We need a fixing point for the plastic guard under the arm of a patient standing aid, two per machine, 800 a year.

Datum: the arm's hinge line, z square to the arm, x from the middle.

- Two steel cheeks stand with their inner faces at x ±32.5. Their lower edges lie at about z −15.
- The guard's seat is level, at z −59, with one M4 screw from below at x 0.
- A 12 mm push rod moves along the middle between the cheeks. Its underside comes down to z −42, and the lock nut at its hinge end, which passes over one of the two fixing points, to z −46. Don't touch either.
- A cross plate limits the height at z −5.

It carries only the light guard and the odd knock, none of the user's load. Water gets in here.

A flat bar across the cheeks' lower edges would sit above the push rod, and the guard's screw would cross the rod's path to reach it, so the part has to pass underneath the rod. I make it a stirrup: a 16 mm wide strip of 3 mm 304 stainless, laser cut and bent twice, then welded in and powder coated.

It is 65 mm wide outside, so it fits between the cheeks. The legs are 54 mm high, from the guard's seat to the cross plate, and lap the cheeks by about 10 mm for the weld. The floor's upper face lies at z −56, some 14 mm below the rod and 10 mm below its lock nut.

An M4 thread tapped in the middle of the floor takes the guard's screw. Three millimetres of thread is enough for a light cover, and saves a loose nut that nobody could hold inside the arm.

The model, in build123d:

```python
"""Belly strip. A stirrup between the cheeks, under the push rod. Here z = 0 is the guard's seat, 59 below the hinge line."""

import math
from build123d import *

THIN = 3
PLATE = 5
HEAVY = 10
TUBE_D = 32
ARM_X = 53.5
CHEEK_X = ARM_X - TUBE_D / 2 - PLATE
STRIP_W = 16
STRIP_Z = -59


def course(*corners, closed=False, inset=0):
    """A line through corners (x, y) or (x, y, radius). A closed one runs anticlockwise and may be set in."""
    points, turns = [Vector(c[0], c[1]) for c in corners], []
    for k, corner in enumerate(corners):
        p = points[k]
        if not closed and k in (0, len(points) - 1):
            turns.append((p, p, p))
            continue
        back, on = (points[k - 1] - p).normalized(), (points[(k + 1) % len(points)] - p).normalized()
        half, middle, convex = math.acos(back.dot(on)) / 2, (back + on).normalized(), math.copysign(1, on.cross(back).Z)
        radius = corner[2] - convex * inset if len(corner) > 2 else 0
        p += middle * (convex * inset / math.sin(half))
        turns.append((p + back * (radius / math.tan(half)), p + middle * (radius / math.sin(half) - radius), p + on * (radius / math.tan(half))))
    return chained(turns, closed)


def chained(turns, closed=True):
    """Arcs (start, middle, end) and the straights between them."""
    edges = []
    for k, (a, m, b) in enumerate(turns):
        if (a - b).length > 1e-6:
            edges.append(Edge.make_three_point_arc(a, m, b))
        following = turns[(k + 1) % len(turns)][0]
        if (closed or k < len(turns) - 1) and (following - b).length > 1e-6:
            edges.append(Edge.make_line(b, following))
    return Wire(edges)


def outline(*corners, inset=0):
    return Face(course(*corners, closed=True, inset=inset))


def both_sides(*corners):
    """The corners of the +x half, from low y to high y, and their mirror images."""
    return [*corners, *[(-c[0], *c[1:]) for c in corners[::-1] if c[0]]]


outer, inner, top = CHEEK_X, CHEEK_X - THIN, -STRIP_Z - HEAVY / 2
with BuildPart() as strip:
    extrude(Plane.XZ * outline(*both_sides((outer, 0, 2 * THIN), (outer, top), (inner, top), (inner, THIN, THIN))), STRIP_W / 2, both=True)
    with Locations((0, 0, THIN)):
        Hole(2, THIN)

result = strip.part
```
